- Holds a light aerial mast upright on the deck of a spraying drone; 2,000 a year.
- Mast: M10 × 1.5 thread, screwed in by hand from above. When no mast is fitted, a plug with the same thread closes the place; it reaches 19 mm below its head.
- Deck: flat plastic, 3.5 mm thick, with a 16.4 mm hole. Heights count from its top face.
- Below the hole, a space 26 mm square and 6.5 mm deep is free, down to an aluminium tube. It can be reached only until the body is closed.
- Must not let water through the deck, or disturb the radio.
- Works in spray, sun and vibration.

A mount beside an aerial should not conduct, so it is nylon. It is round throughout, so it is turned from rod: stud first, then cone and bore from the other end.

The 16.4 mm hole suits an M16 × 1.5 stud. It is 9 mm long: 3.5 mm for the deck, 5 mm for a thin nylon nut and 0.5 mm over. That leaves 1 mm to the tube below. The nut is 22 mm across flats, so it fits the space below, and it is bonded there because no spanner reaches it later. The relief at the shoulder is 2.5 mm long, so it stays inside the deck and the nut starts on full thread.

A plain thread does not keep spray out, so the M10 bore is blind. It ends flat, 22 mm down: that leaves a closed floor of 2 mm, and 3 mm under the 19 mm plug for the tap's lead, so the plug can seat on its head. With the 9 mm stud, this makes the piece 24 mm long, and it rises 15 mm above the deck. At 11 mm the plug would leave only 1 mm for floor and lead together, and the bore would have to stay open into the body. A 50 mm foot spreads the mast's sway over the deck and gives room for a bed of sealant. It rises 15 mm as a cone to 37 mm, which sheds water.

CAD program (build123d, mm):

```python
"""Antenna base. Tapped M10 for the builder's aerial mast."""

import math
from build123d import *

ANTENNA_BASE = (50, 37, 15)
ANTENNA_STUD = (16, 9)
ANTENNA_PLUG = (10, 19)
ANTENNA_FLOOR = 2  # closes the bore, and leaves 3 mm under the plug for the tap's lead
ANTENNA_PITCH = 1.5


def turned(profile, axis=Axis.Z):
    """A solid of revolution from (radius, place along the axis) corners."""
    with BuildPart() as blank:
        with BuildSketch(Plane.XZ):
            Polygon(*(profile if axis == Axis.Z else [(s, r) for r, s in profile]), align=None)
        revolve(axis=axis)
    return blank.part


def stud(d, pitch, root, end):
    """Corners of a threaded end, from its relief at the shoulder to its chamfered tip."""
    way, r = math.copysign(1, end - root), d / 2
    return [(r - 0.8 * pitch, root), (r - 0.8 * pitch, root + way * 2.5), (r, root + way * 2.5), (r, end - way * 0.7 * pitch), (r - 0.7 * pitch, end)]


(foot_d, top, high), (stud_d, stud_long), r = ANTENNA_BASE, ANTENNA_STUD, ANTENNA_PLUG[0] / 2

result = turned([(0, -stud_long), *stud(stud_d, ANTENNA_PITCH, 0, -stud_long)[::-1], (foot_d / 2, 0), (foot_d / 2, 1), (top / 2, high), (r, high),
                 (r, ANTENNA_FLOOR - stud_long), (0, ANTENNA_FLOOR - stud_long)])
```
